- Encloses the disc of an optical encoder against dust, spaces two parts and holds the lamp in line with the disc's track.
- Datum: encoder axis; z = 0 is the underside of the main circuit board, 50 mm in diameter.
- The housing's deck is at z = −12.
- Four M2 screws pass from board to deck on a 43.6 mm circle, at ±60° and ±120°.
- Lamp: a 3 mm LED soldered to the board at (−16, 0), shining down. Its collar is 3.8 mm across and 1 mm high, and its tip is at z = −5.2.
- Glass disc: 36 mm across, turning, top face at z = −6.5.
- Detector board below the disc, from z = −11 to −10: not a full round but a segment on the lamp's side, from x = −11.9 outward and 31 mm wide along y; outer edge at 23.4 mm radius.
- Close to a warm motor; 20,000 a year.

I mould it in PBT-GF30, which stays stiff near a warm motor. One piece then does all three jobs.

The wall is about 1.1 mm thick and 12 mm high, with a little draft. It stands flush with the main board's edge and clears the detector board by more than 0.4 mm. Four columns surround the screws and carry their clamping force straight from board to deck, so the thin wall carries little of it. They stay more than 1 mm outside the disc.

A short arm, 2.4 mm wide, runs inward to a boss at 16 mm radius. Its 3.1 mm hole guides the LED's body, and a 4 mm counterbore, 1 mm deep, takes the collar. The lamp is thus lined up by the moulding and not by its soldered legs. The boss ends at z = −4, which leaves 2.5 mm above the turning glass.

The model, in FreeCAD:

```python
"""Dust ring."""

import math
import FreeCAD as App
import Part
from FreeCAD import Vector

M2_HOLE = 2.2
TRACK_R = 16
RING_D, RING_H, RING_T = 50, 12, 1.2
RING_CIRCLE, RING_ANGLES = 43.6, (60, 120, 240, 300)
LED_SEAT_H = 4


def polar(radius, degrees):
    return radius * math.cos(math.radians(degrees)), radius * math.sin(math.radians(degrees))


RING_SCREWS = [polar(RING_CIRCLE / 2, angle) for angle in RING_ANGLES]


def turned(*points):
    """A half section of (radius, z) points, to revolve about z."""
    corners = [Vector(x, 0, z) for x, z in points]
    return Part.Face(Part.makePolygon(corners + corners[:1]))


def rectangle(x1, x2, width, z):
    y = width / 2
    return Part.makePolygon([
        Vector(x1, -y, z), Vector(x2, -y, z), Vector(x2, y, z), Vector(x1, y, z), Vector(x1, -y, z)
    ])


r = RING_D / 2
# z = 0 is the face under the main board
section = turned((r, 0), (r - 0.15, -RING_H), (r - RING_T + 0.1, -RING_H), (r - RING_T - 0.05, 0))
ring = section.revolve(Vector(0, 0, 0), Vector(0, 0, 1), 360)
bosses = [Part.makeCone(2.25, 2.45, RING_H, Vector(x, y, -RING_H)) for x, y in RING_SCREWS]

# the arm holds the LED over the disc's track
arm_h = LED_SEAT_H - 1
inset = arm_h * math.tan(math.radians(1))
arm = Part.makeLoft([
    rectangle(-r + 0.6, -TRACK_R, 2.4, 0),
    rectangle(-r + 0.6 + inset, -TRACK_R - inset, 2.4 - 2 * inset, -arm_h),
], True, True)
seat = Part.makeCone(2.9, 3, LED_SEAT_H, Vector(-TRACK_R, 0, -LED_SEAT_H))
ring = ring.multiFuse(bosses + [arm, seat]).removeSplitter()

ring = ring.cut(Part.makeCylinder(1.55, LED_SEAT_H + 2, Vector(-TRACK_R, 0, -LED_SEAT_H - 1)))
ring = ring.cut(Part.makeCylinder(2, 2, Vector(-TRACK_R, 0, -1)))
for x, y in RING_SCREWS:
    ring = ring.cut(Part.makeCone(M2_HOLE / 2, M2_HOLE / 2 + 0.15, RING_H, Vector(x, y, -RING_H)))

result = ring.removeSplitter()
Part.show(result)
```
